- Holds the ankle roll servo of a small walking robot above its sole plate.
- Datum: the servo's axis, at its front face.
- Servo: 48 x 48 x 40 mm with 4 mm chamfered edges, M3 threads at ±17.5 mm both ways in the front face. Its 32 mm output stands 4 mm proud and turns a cross member that begins right there.
- Sole plate: top face 43.6 mm below the axis. M3 screws come up through it at ±19 mm, 1 mm behind the datum face.
- A cover leaves 58 mm of width.
- At full forward lean the shin, 20 mm wide, comes down over the top of this part.
- A servo lead runs along the sole beneath the servo.
- Loads: 170 N downward from the servo, and 10 N m about its axis.
- Production: 80 a year.

Between the servo's face and the turning cross member there are only 4 mm. The wall there is 3 mm thick with countersunk screws, which leaves 1 mm of air.

Three millimetres can't take M3 threads in its lower edge, so the part is 8 mm thick overall, with the servo sunk 5 mm into a nest with 0.1 mm clearance each side. It is milled from 6061-T6 from the nest's side, then turned over, faced and countersunk. The nest's 3.5 mm corners suit a cutter and clear the servo's chamfers.

It is 55 mm wide. The 10 N m goes into the sole through screws 38 mm apart, as 263 N each.

A 34 mm opening clears the output and runs out at the top in a gap 24 mm wide for the shin. Below, an arch 26 mm wide and 13 high lets the lead through.

The model, in build123d:

```python
"""Toe upright. Holds the ankle roll module over the sole. It is open above for the shin, and arched below for the lead.
y is up; z runs along the servo's axis, from its front face toward the cross member."""

import math
from collections import namedtuple
from build123d import *

ANKLE_H = 50                # sole to ankle axes
Plug = namedtuple("Plug", "name socket x rating")
MICRO_FIT = Plug("Micro-Fit 1x4", (13.3, 4.3, 6.2), 7.3, {"amps": 13, "mm2": 1.35})
Module = namedtuple("Module", "name side length gap output circle pilot m corner flank grams rated peak rpm ratio amps plug")
LARGE = Module("Large", 48, 40, 4, 32, 24, 12, 3, 17.5, (17, 10), 165, 3.5, 10, 45, 270, 4, MICRO_FIT)
LEAD_IN = 0.3
PLATE = 3
SLOT_RUN = 0.5
OUTPUT_ROOM = LARGE.output + 2
POCKET = 5                                                  # the servo sits so deep in its nest
PAD_T, SHOE_T = 1, 2.4
SOLE_TOP = -ANKLE_H + PAD_T + SHOE_T + PLATE
TOE_HOLE = 19
X, Y, Z = Vector(1, 0, 0), Vector(0, 1, 0), Vector(0, 0, 1)
CUT = Mode.SUBTRACT
BOTH = (1, -1)
FAR = 400


def grid(a, b):
    return [(i * a, j * b) for i in BOTH for j in BOTH]


def block(x0, x1, y0, y1, z0, z1):
    (x0, x1), (y0, y1), (z0, z1) = sorted((x0, x1)), sorted((y0, y1)), sorted((z0, z1))
    return Solid.make_box(x1 - x0, y1 - y0, z1 - z0, Plane(origin=(x0, y0, z0)))


def rod(at, way, d, length):
    return Solid.make_cylinder(d / 2, length, Plane(origin=at, z_dir=way))


def outline(*corners):
    """A face through corners (u, v) or (u, v, radius)."""
    points, edges, ends = [Vector(*c[:2]) for c in corners], [], []
    for k, (p, c) in enumerate(zip(points, corners)):
        if len(c) < 3 or not c[2]:
            ends.append((p, None, p))
            continue
        a, b = (points[k - 1] - p).normalized(), (points[(k + 1) % len(points)] - p).normalized()
        half = math.acos(a.dot(b)) / 2
        run = c[2] / math.tan(half)
        ends.append((p + a * run, p + (a + b).normalized() * (c[2] / math.sin(half) - c[2]), p + b * run))
    for (start, middle, end), following in zip(ends, ends[1:] + ends[:1]):
        if middle is not None:
            edges.append(Edge.make_three_point_arc(start, middle, end))
        if (following[0] - end).length > 1e-6:
            edges.append(Edge.make_line(end, following[0]))
    face = Face(Wire(edges))
    return face if face.normal_at().Z > 0 else -face


def symmetric(*half):
    """The outline whose right half has these corners, from below upward."""
    return outline(*half, *[(-c[0], *c[1:]) for c in reversed(half) if c[0]])


def oblong(u0, u1, v0, v1, r=0):
    return outline((u0, v0, r), (u1, v0, r), (u1, v1, r), (u0, v1, r))


def prism(face, axis, a, b):
    """The face drawn out from a to b along an axis; its (u, v) are (y, z), (x, z) or (x, y)."""
    plane, way = {"x": (Plane.YZ.offset(a), X), "y": (Plane.XZ.offset(-a), Y), "z": (Plane.XY.offset(a), Z)}[axis]
    return Solid.extrude(plane * face, way * (b - a))


def turned(*corners):
    """A body of revolution about z through corners (radius, z)."""
    return Solid.revolve(Plane.XZ * outline(*corners), 360, Axis.Z)


Hole = namedtuple("Hole", "at along d depth kind blind sink recess head screw use way", defaults=(False, 0, 0, 0, None, None, None))
PITCH = {2.5: 0.45, 3: 0.5, 4: 0.7, 5: 0.8}
CLEARANCE = {2.2: 2.5, 2.5: 2.9, 3: 3.4, 4: 4.5, 5: 5.5}
HEAD_ROOM = {2.2: 5, 2.5: 5.2, 3: 6.2, 4: 8, 5: 10}
SINK = 2.24                 # ISO 10642 head, in diameters


def screw_size(name):
    return [float(v) for v in name.split()[-1].lstrip("M").split("x")]


def seats(screw, use, points, along, depth, recess=0):
    """Clearance holes for a screw, from the face on which its head bears."""
    m = screw_size(screw)[0]
    return [Hole(Vector(p), along, CLEARANCE[m], depth, "plain", False, SINK * m * screw.startswith("Countersunk"), recess, HEAD_ROOM[m], screw, use) for p in points]


def tapped(m, points, along, through=0, depth=0):
    return [Hole(Vector(p), along, m, through or depth or 2 * m + 1, "tap", not through) for p in points]


def drill_depth(h):
    """How deep a hole has the drill's full diameter."""
    return h.depth + (3 * PITCH[h.d] if h.kind == "tap" and h.blind else 0)


def slot_cutter(h):
    with BuildPart() as p:
        with BuildSketch():
            SlotCenterToCenter(SLOT_RUN, h.sink)
        extrude(amount=LEAD_IN, taper=45)
        with BuildSketch():
            SlotCenterToCenter(SLOT_RUN, h.d)
        extrude(amount=h.depth)
    return Plane(origin=h.at, x_dir=h.way, z_dir=h.along) * p.part


def cutter(h):
    if h.kind == "slot":
        return slot_cutter(h)
    r, core = h.d / 2, (h.d - PITCH[h.d] if h.kind == "tap" else h.d) / 2
    mouth = [(h.sink / 2, 0), (r, h.sink / 2 - r)] if h.sink else [(r, 0)]
    well = [(h.head / 2, -h.recess), (h.head / 2, 0)] if h.recess else []
    end = [(core, h.depth), (core, drill_depth(h)), (0, drill_depth(h) + 0.6 * core)] if h.blind else [(0, h.depth)]
    return Plane(origin=h.at, z_dir=h.along) * turned((0, -h.recess), *well, *mouth, (r, h.depth), *end)


def drilled(builder, holes):
    """The built piece with its holes. It keeps their list, and its shape before them."""
    part = builder.part.cut(*map(cutter, holes)) if holes else builder.part
    part = Part(Compound(part.solids()).wrapped)
    part.holes, part.blank = holes, builder.part
    return part


def pair(u, v, z):
    return [(s * u, v, z) for s in BOTH]


def module_seat():
    """Countersunk holes for a large module's face at z = 0."""
    return seats("Countersunk screw M3x8", "module", [(*c, PLATE) for c in grid(LARGE.corner, LARGE.corner)], -Z, PLATE)


PELVIS_MID = (PLATE - POCKET) / 2
NEST = LARGE.side / 2 + 0.1
TOE_NEST = oblong(-NEST, NEST, -NEST, NEST + 6, 3.5)

wide, top = 27.5, LARGE.corner + 4.5
with BuildPart() as p:
    add(prism(symmetric((13, SOLE_TOP + 13, 5), (13, SOLE_TOP), (wide, SOLE_TOP, 1), (wide, top, 2)), "z", -POCKET, PLATE))
    add(prism(TOE_NEST, "z", -POCKET, 0), mode=CUT)
    add([rod((0, 0, 0), Z, OUTPUT_ROOM, PLATE), block(-12, 12, 0, FAR, 0, PLATE)], mode=CUT)

result = drilled(p, module_seat() + tapped(3, pair(TOE_HOLE, SOLE_TOP, PELVIS_MID), Y))
```
